A small flap on the front of a laboratory instrument turns on a steel rod. This part holds the rod on a plastic panel, hidden inside the flap. Datum: x from the middle, y up from the bench, z forward from the case seam; mm.

- Panel: front face at z 17, 2.5 thick, with 3.4 mm screw holes at x ±22.5, y 53.
- Rod: 2.5 mm, 62 long, axis at y 53, z 25. It is fixed here and turns in the flap's lugs, which start at x ±28.
- Closing spring: a coil 5.8 across round the same axis, from x -6 to 6. Its fixed leg, of 0.8 mm wire, points back at x -6, y 55.5 and ends at z 17.5.
- Room as the flap turns through 97°: 5.2 all round the rod's axis, and behind the axis y 49 to 57.5.
- Load: 30 N on the open flap's end, 46 from the axis, with a stop 7 from it, lifts the rod with 30 x (46 / 7 - 1) = 167 N.
- 1,000 a year.

The rod stands 8 mm off the panel, and the bar has only 7 mm of height to resist tipping. The 167 N tips it about its upper edge, 4 mm above the screws: 167 x 8 / 4 = 334 N, or 167 N on each M3 screw. Threads cut in plastic would be a poor match for that, so I mill the bar from aluminium 6061-T6 and tap it 4.5 mm deep. It is black anodised.

Two knuckles, each 10 mm wide, carry the rod close to the flap's lugs, with 0.5 mm between them. That keeps the rod's bending short. Its hole is 2.55 mm, which leaves room for retaining compound. The screw threads lie directly under the knuckles, where the metal is deepest, and their drilled holes end 1.2 mm before the rod.

Between the knuckles the bar is milled down to 3 mm over a length of 35 mm. The spring's coil turns freely there, 2 mm above the metal. A 1 mm hole through the bar takes the fixed leg.

The model, in FreeCAD:

```python
"""Hinge bar."""

import FreeCAD as App
import Part
from FreeCAD import Vector

X = Vector(1, 0, 0)
Z = Vector(0, 0, 1)
PITCH = {2: 0.4, 2.5: 0.45, 3: 0.5, 4: 0.7}
BULGE = 40
RECESS_Z = 17
DOOR_W = 173
FLAP_AXIS = (53, 25)
ROD_D = 2.5
KNUCKLE_XS = (17.5, 27.5)
KNUCKLE_YS = (50, 57)
COIL_D = 5
COIL_X = -6
HINGE_HOLES = [(s * sum(KNUCKLE_XS) / 2, FLAP_AXIS[0], RECESS_Z) for s in (-1, 1)]


def span(size, middle=0):
    return middle - size / 2, middle + size / 2


def block(xs, ys, zs):
    return Part.makeBox(xs[1] - xs[0], ys[1] - ys[0], zs[1] - zs[0], Vector(xs[0], ys[0], zs[0]))


def holes(d, depth, points, way):
    return [Part.makeCylinder(d / 2, depth, Vector(*p), way) for p in points]


def tapped(d, depth, points, way):
    """Blind threads, drilled two pitches deeper."""
    return holes(d, depth, points, way) + holes(d - PITCH[d], depth + 2 * PITCH[d], points, way)


part = block(span(2 * KNUCKLE_XS[1]), KNUCKLE_YS, (RECESS_Z, FLAP_AXIS[1] + 3))
part = part.cut(block(span(2 * KNUCKLE_XS[0]), KNUCKLE_YS, (RECESS_Z + 3, BULGE)))
part = part.cut(
    holes(ROD_D + 0.05, DOOR_W, [(-DOOR_W / 2, *FLAP_AXIS)], X)
    + holes(1, 3, [(COIL_X, FLAP_AXIS[0] + COIL_D / 2, RECESS_Z)], Z)
    + tapped(3, 4.5, HINGE_HOLES, Z)
)

result = part.removeSplitter()
Part.show(result)
```
